Two axes of a dispenser each need a jaw that holds the toothed side of an open belt's two butted ends, 800 jaws a year in all. The belt has a 3 mm pitch, round teeth 1.15 mm high and a width of 15 mm, and stands on edge from 0.5 to 15.5 mm above the rail's seat; the carriage's underside is 24 mm above that seat, with three M3 screws from above, 12 mm apart along the belt, in a line 6 mm in front of the belt's toothed face and with the middle one at the butt; a flat plate 36 mm long presses on the belt's back, and the returning strand's teeth run 17 mm away from the gripped belt's toothed face. If the motor stalls, one belt end pulls with up to 223 N.

The jaw hangs from the carriage down to the belt's lower edge, which makes it 23.5 mm high. It is milled from 6061-T6 bar, 36 mm long to match the pressing plate.

Twelve grooves at the belt's pitch give each end six teeth, so a stalled motor puts 223 / 6 = 37 N on a tooth. The grooves are 2 mm wide and 1.25 mm deep. That is 0.1 mm deeper than the teeth, so the belt's flat lands bear on the jaw when it is pressed. They run the full height, and the cutter passes straight through.

A thickness of 12 mm leaves 3.4 mm of metal between the M3 threads and the grooves, and stays 5 mm clear of the returning strand. The threads are 11 mm deep, tapped from the top.

The part in build123d (millimetres):

```python
"""Carriage jaw. Grips the teeth of the X or the Z belt. z = 0 is the belt's lower edge, 0.5 mm above the rail's seat"""

from build123d import *

BELT_PITCH = 3
BELT_W = 15
BELT_MID = 8
BELT_LAND = 0.4
TOOTH_IN = 0.65
GROOVE_R = 1
JAW_L, JAW_T, JAW_LOW, JAW_PITCH = 36, 12, BELT_MID - BELT_W / 2, 12  # belt clamp
BRIDGE_LOW = 24
DOWN = (0, 0, -1)
STANDING = (Align.CENTER, Align.CENTER, Align.MIN)


def grid(dx, dy, nx=2, ny=2, at=(0, 0)):
    """A centred rectangular pattern."""
    return [(at[0] + (i - (nx - 1) / 2) * dx, at[1] + (j - (ny - 1) / 2) * dy) for i in range(nx) for j in range(ny)]


def level(spots, z):
    return [(x, y, z) for x, y in spots]


def facing(point, way):
    return Plane(point, z_dir=way).location


def bosses(points, way, d, length, mode=Mode.ADD):
    with Locations(*[facing(p, way) for p in points]):
        Cylinder(d / 2, length, align=STANDING, mode=mode)


def holes(points, way, d, depth):
    bosses(points, way, d, depth, Mode.SUBTRACT)


top = BRIDGE_LOW

with BuildPart() as piece:
    with BuildSketch():
        Rectangle(JAW_L, JAW_T)
        with Locations(*grid(BELT_PITCH, 0, JAW_L // BELT_PITCH, 1, (0, -JAW_T / 2))):  # grooves for HTD 3M
            SlotCenterToCenter(2 * (TOOTH_IN - BELT_LAND), 2 * GROOVE_R, rotation=90, mode=Mode.SUBTRACT)
    extrude(amount=top - JAW_LOW)
    holes(level(grid(JAW_PITCH, 0, 3, 1), top - JAW_LOW), DOWN, 3, 11)

result = piece.part
```
